It closes the rear of a servo motor's housing and carries the rear bearing and the encoder board. Datum: the face lying on the housing's lugs, z rearward.
- Housing: 56 mm seat, 4 deep; M3 threads at radius 22.5, at 20, 160, 270°.
- Bearing: 10 x 26 x 8, z -8 to 0. Its outer ring must slide but not creep round; a 25 mm wave spring behind it needs 3 mm of room.
- Encoder hub: 12 mm sleeve from z 3.5, 20 mm flange from z 6.5, 26 mm disc from z 8.
- Board: front face at z 11.5; at radius 19.5, M2.5 screws at 0 and 180°, 2 mm pins at 60 and 215°.
- Phase connectors reach z 2.8, between radii 19.3 and 23.2. The earth screw's 5.5 mm head, at radius 20.5 and 320°, reaches z 4.5, and the leads about z 4.6.
- Potted stator: its 33 mm bore surrounds the bearing hub up to z -5.
- Cover: meets the housing at z 4, sealed there by a 53 x 1.5 O-ring; four lands in it, 51.7 mm across, centre it on this part behind z 4.
- Loads: 68 N radial, 105 N axial; 107 °C.
- 20,000 a year.

Hub, rim, wiring room and pillars in one piece at this volume point to die casting, in A380, with the fits turned afterwards. Rim and bearing seat are cut in one set-up, so the bearing follows the housing's axis.

The bearing seat is 26.01 mm, so the ring can slide under the spring. A groove 28.5 mm across squeezes a 1.5 mm O-ring onto it by 0.25 mm, which resists creep and still leaves 1.7 mm of hub wall. The seat ends at z 3, the spring's 3 mm.

Between hub and rim the casting is cored to z 5.5, leaving a 2 mm floor, and the phase connectors stand in that room. A 13 mm hole passes the encoder's sleeve, and a 28 mm recess clears its flange.

The rim locates on a band only 1.55 mm wide, behind a 0.3 mm chamfer. Behind it a 45° cone presses the O-ring against housing and cover at once. Four pillars, 4 mm high, carry the board: two tapped, two drilled for pins.

The model, in OpenSCAD:

```openscad
// Rear shield.

$fn = 96;
FINE = 144;     // facets of the large turned faces
eps = 0.01;

M2_5 = [2.5, 0.45];
FLANGE_T = 6;
TIE_HOLE = 3.4;
SPIGOT_D = 55.97;
CORE_DRAFT = 3.2;
LEAD = 0.5;
REAR_BEARING = [10, 26, 8, 15.1];
REAR_BEARING_AT = 78;
REAR_SEAT_D = 26.01;
CREEP_GROOVE = [28.5, 2];
WAVE_ROOM = 3;
CREEP_RING_AT = REAR_BEARING_AT + REAR_BEARING[2] / 2;
WAVE_AT = REAR_BEARING_AT + REAR_BEARING[2];
BODY_L = 84;
SEAM_AT = FLANGE_T + BODY_L;
SHIELD_SEAT_L = 4;
LUG_W = 6;
SHIELD_SCREW_R = 22.5;
SHIELD_SCREW_ANGLES = [20, 160, 270];          // uneven, so that the shield fits one way
SHIELD_AT = SEAM_AT - SHIELD_SEAT_L;
SHIELD_D = SPIGOT_D;
SHIELD_BAND = 1.85;
SHIELD_STEP = 3.65;
SHIELD_RIM_BORE = 48.6;
SHIELD_CONE_D = SHIELD_D - 2 * (SHIELD_STEP - SHIELD_BAND);          // its 45 degree cone presses the O-ring on both body and cover
SHIELD_PILOT_D = 51.4;
SHIELD_H = 7.5;
SHIELD_HOLE = 13;
SHIELD_WALL = 2;
SHIELD_HUB_D = 31.5;
SHIELD_HUB_L = SHIELD_AT - REAR_BEARING_AT;
SHIELD_FLOOR = WAVE_AT + WAVE_ROOM - SHIELD_AT;
SHIELD_RECESS_D = 28;
PILLAR_D = 5.6;     // four pillars carry the encoder board
PILLAR_H = 4;
PILLAR_R = 19.5;
DOWEL = [2, 8];
DOWEL_ANGLES = [60, 215];
POCKET_FILLET = 0.8;

function polar(r, angle) = [r * cos(angle), r * sin(angle)];
function slope(height, angle) = height * tan(angle);

// Points of an arc, both ends included.
function arc(centre, r, from, to, steps = 6) =
    [for (i = [0 : steps]) centre + polar(r, from + (to - from) * i / steps)];

// From a corner to where its fillet starts; the wall leans away from square by angle.
function reach(r, angle) = r * tan(45 - angle / 2);

SHIELD_SCREW_SPOTS = [for (a = SHIELD_SCREW_ANGLES) polar(SHIELD_SCREW_R, a)];
BOARD_SCREW_SPOTS = [[PILLAR_R, 0], [-PILLAR_R, 0]];
DOWEL_SPOTS = [for (a = DOWEL_ANGLES) polar(PILLAR_R, a)];

pocket_floor = SHIELD_H - SHIELD_WALL;

// Half the section of a screw boss, flaring into the pocket's floor.
module boss_section() {
    draft = 1.5 * CORE_DRAFT;
    r = (LUG_W - 0.4) / 2;
    x = r + slope(pocket_floor + LEAD, draft) + reach(POCKET_FILLET, draft);
    polygon(concat(
        [[0, -LEAD], [r, -LEAD]],
        arc([x, pocket_floor - POCKET_FILLET], POCKET_FILLET, 180 - draft, 90),
        [[x, pocket_floor + LEAD], [0, pocket_floor + LEAD]]
    ));
}

// A screw boss that runs out into the rim along +x.
module screw_boss() {
    rotate_extrude() boss_section();
    rotate([90, 0, 90])
        linear_extrude(height = LUG_W) {
            boss_section();
            mirror([1, 0]) boss_section();
        }
}

// The cored wiring room between the bearing hub and the rim, round three screw bosses.
module shield_pocket() {
    inner = SHIELD_HUB_D / 2 + slope(SHIELD_HUB_L + pocket_floor, CORE_DRAFT);
    outer = SHIELD_RIM_BORE / 2 - slope(pocket_floor, 2 * CORE_DRAFT);
    depth = SHIELD_HUB_L + pocket_floor + 1;
    z = pocket_floor - POCKET_FILLET;
    difference() {
        rotate_extrude($fn = FINE)
            polygon(concat(
                arc([inner + reach(POCKET_FILLET, CORE_DRAFT), z], POCKET_FILLET, 180 - CORE_DRAFT, 90),
                arc([outer - reach(POCKET_FILLET, 2 * CORE_DRAFT), z], POCKET_FILLET, 90, 2 * CORE_DRAFT),
                [[outer + slope(depth, 2 * CORE_DRAFT), pocket_floor - depth],
                 [inner - slope(depth, CORE_DRAFT), pocket_floor - depth]]
            ));
        for (a = SHIELD_SCREW_ANGLES)
            rotate([0, 0, a]) translate([SHIELD_SCREW_R, 0, 0]) screw_boss();
    }
}

// Two for the encoder board's screws and two for its dowels.
module shield_pillars() {
    x = PILLAR_D / 2 + slope(PILLAR_H, CORE_DRAFT) + reach(LEAD, CORE_DRAFT);
    for (p = concat(BOARD_SCREW_SPOTS, DOWEL_SPOTS))
        translate([p[0], p[1], SHIELD_H])
            rotate_extrude()
                polygon(concat(
                    [[0, PILLAR_H], [PILLAR_D / 2, PILLAR_H]],
                    arc([x, LEAD], LEAD, 180 + CORE_DRAFT, 270),
                    [[x, -LEAD], [0, -LEAD]]
                ));
}

module holes(spots, d) {
    for (p = spots)
        translate([p[0], p[1], -eps])
            cylinder(d = d, h = SHIELD_H + PILLAR_H + 2 * eps);
}

rim = SHIELD_D / 2;
pilot = SHIELD_PILOT_D / 2;
seat = REAR_SEAT_D / 2;
recess = SHIELD_RECESS_D / 2;
hub = SHIELD_HUB_D / 2 + 2;
web = SHIELD_FLOOR + SHIELD_WALL;
groove = CREEP_RING_AT - SHIELD_AT;
root = CREEP_GROOVE[0];
width = CREEP_GROOVE[1];
recess_draft = atan(LEAD / (SHIELD_H - web));

module shield_body() {
    rotate_extrude($fn = FINE)
        polygon(concat(
            [[seat + LEAD, -SHIELD_HUB_L], [hub, -SHIELD_HUB_L], [hub, 0], [rim - 0.3, 0], [rim, 0.3], [rim, SHIELD_BAND],
             [SHIELD_CONE_D / 2, SHIELD_STEP], [pilot, SHIELD_STEP], [pilot, SHIELD_H - 0.3], [pilot - 0.3, SHIELD_H],
             [recess + LEAD, SHIELD_H]],
            arc([recess - reach(LEAD, recess_draft), web + LEAD], LEAD, -recess_draft, -90),
            [[SHIELD_HOLE / 2, web], [SHIELD_HOLE / 2, SHIELD_FLOOR], [seat, SHIELD_FLOOR],
             [seat, groove + width / 2], [root / 2, groove + width / 2], [root / 2, groove - width / 2], [seat, groove - width / 2],
             [seat, LEAD - SHIELD_HUB_L]]
        ));
}

difference() {
    union() {
        shield_body();
        shield_pillars();
    }
    shield_pocket();
    holes(SHIELD_SCREW_SPOTS, TIE_HOLE);
    holes(BOARD_SCREW_SPOTS, M2_5[0]);
    holes(DOWEL_SPOTS, DOWEL[0]);
}
```
